In a small flying toy, a 3.9 g lithium pouch cell has to stay put on the flat floor of a plastic housing, and this part holds it there. The cell is 17 × 26 mm and 6.5 mm thick, but its rounded edges leave a flat underside of only 13 × 24.8 mm; from the floor to the circuit board above is 9.0 mm, of which at least 1.8 mm must stay free over the cell for swelling. A 1 m fall stopped within 2 mm pulls on the cell with about 19 N, nothing hard may press into the pouch, and 200,000 craft a year need one each.

Double-sided foam tape does the whole job: it sticks to both faces, cushions the pouch and adds no clamp that could dent it. It is cut from strip on a steel-rule die, which suits a flat outline at this volume.

The height sets the thickness. 9.0 − 6.5 − 1.8 leaves 0.7 mm at most, and 0.5 mm tape keeps 2.0 mm free above the cell.

At 12 × 22 mm the pad stays inside the cell's flat underside, with 0.5 mm to spare at each side and 1.4 mm at each end, so all of it bonds. That is 263 mm², and 19 N over it is 0.07 MPa, the figure the tape has to be tested against. The corners are rounded to 1 mm, so that no sharp tip starts to peel.

CAD program (FreeCAD, mm):

```python
"""Cell pad."""

import FreeCAD as App
import Part
from FreeCAD import Vector

PAD_SIZE, PAD_RADIUS = (12, 22, 0.5), 1

pad = Part.makeBox(*PAD_SIZE, Vector(-PAD_SIZE[0] / 2, -PAD_SIZE[1] / 2, 0))
corners = [
    e for e in pad.Edges
    if e.BoundBox.ZLength > PAD_SIZE[2] / 2
]
result = pad.makeFillet(PAD_RADIUS, corners)

Part.show(result)
```
